One end of a welding positioner's tilting head needs a wall that takes the whole tilting moment, 580 N m, from a toothed sector and passes it into the head's folded steel channel. Seen along the tilt axis, the channel is 224 mm wide inside, the underside of its top lies 52 mm above the axis, and its inside corners have an 8 mm radius; a sheet cover closes the head 61 mm below the axis, with screw holes 70 mm to both sides. On the wall's outer face sit a trunnion with a 40 mm spigot, on the axis, and the sector's 110 mm hub, which has four holes for M10 screws and two for 10 mm pins on an 82 mm circle, the pins level with the axis. The yearly need is 300.

The wall is a flat plate of 10 mm S235, laser-cut to 224 × 113 mm and welded into the channel. Its upper corners are rounded to 8 mm, to follow the channel's bends.

The thickness comes from the sector's joint. If the screws slip, two pins carry the moment: 580 N m / 0.082 m = 7.1 kN each. On 10 × 10 mm of plate that is 71 MPa, well below the steel's yield. Ten millimetres also give the four M10 screws a thread as long as their diameter, so no nuts are needed inside the head.

The trunnion's spigot goes right through a 40 mm hole, which centres it and lets it be welded. Two M5 threads, 12 mm deep, enter the lower edge for the cover's screws, so the cover needs no lugs of its own.

CAD program (CadQuery, mm):

```python
"""Sector end plate."""

import cadquery as cq

PITCH = {3: 0.5, 4: 0.7, 5: 0.8, 6: 1, 8: 1.25, 10: 1.5, 12: 1.75}
PIVOT_Z = 450  # the tilt axis's height above the floor; in this program the axis is z, and y points up
JOURNAL_D = 40
HEAD_W = 240
HEAD_TOP = 510
HEAD_BOTTOM = 387
HEAD_T, HEAD_BEND_R = 8, 8
END_T = 10
COVER_T = 2
COVER_SCREW_Y = 70
COVER_THREAD_L = 12
END_BOTTOM = HEAD_BOTTOM + COVER_T - PIVOT_Z
SECTOR_PCD = 82
SECTOR_PIN_D = 10


def core_d(d):
    return round(d - PITCH[d] + 0.01, 1)


def tap(plane, d, depth, spots):
    """Blind threads, with the core hole three pitches deeper."""
    holes = plane.pushPoints(spots)
    thread = holes.circle(d / 2).extrude(-depth)
    core = holes.circle(core_d(d) / 2).extrude(-(depth + 3 * PITCH[d]))
    return thread.union(core)


def end_plate_blank():
    top = HEAD_TOP - HEAD_T - PIVOT_Z
    return (
        cq.Workplane("XY")
        .center(0, (top + END_BOTTOM) / 2)
        .rect(HEAD_W - 2 * HEAD_T, top - END_BOTTOM)
        .extrude(END_T / 2, both=True)
        .edges("|Z and >Y")
        .fillet(HEAD_BEND_R)
    )


def make_head_end_plate():
    bottom = cq.Workplane("XZ", origin=(0, END_BOTTOM, 0))
    return (
        end_plate_blank()
        .faces(">Z")
        .workplane(origin=(0, 0, 0))
        .hole(JOURNAL_D)
        .cut(tap(bottom, 5, COVER_THREAD_L, [(-COVER_SCREW_Y, 0), (COVER_SCREW_Y, 0)]))
    )


result = (
    make_head_end_plate()
    .faces(">Z")
    .workplane(origin=(0, 0, 0))
    .polarArray(SECTOR_PCD / 2, 45, 360, 4)
    .hole(10)
    .faces(">Z")
    .workplane(origin=(0, 0, 0))
    .polarArray(SECTOR_PCD / 2, 0, 360, 2)
    .hole(SECTOR_PIN_D)
)
```
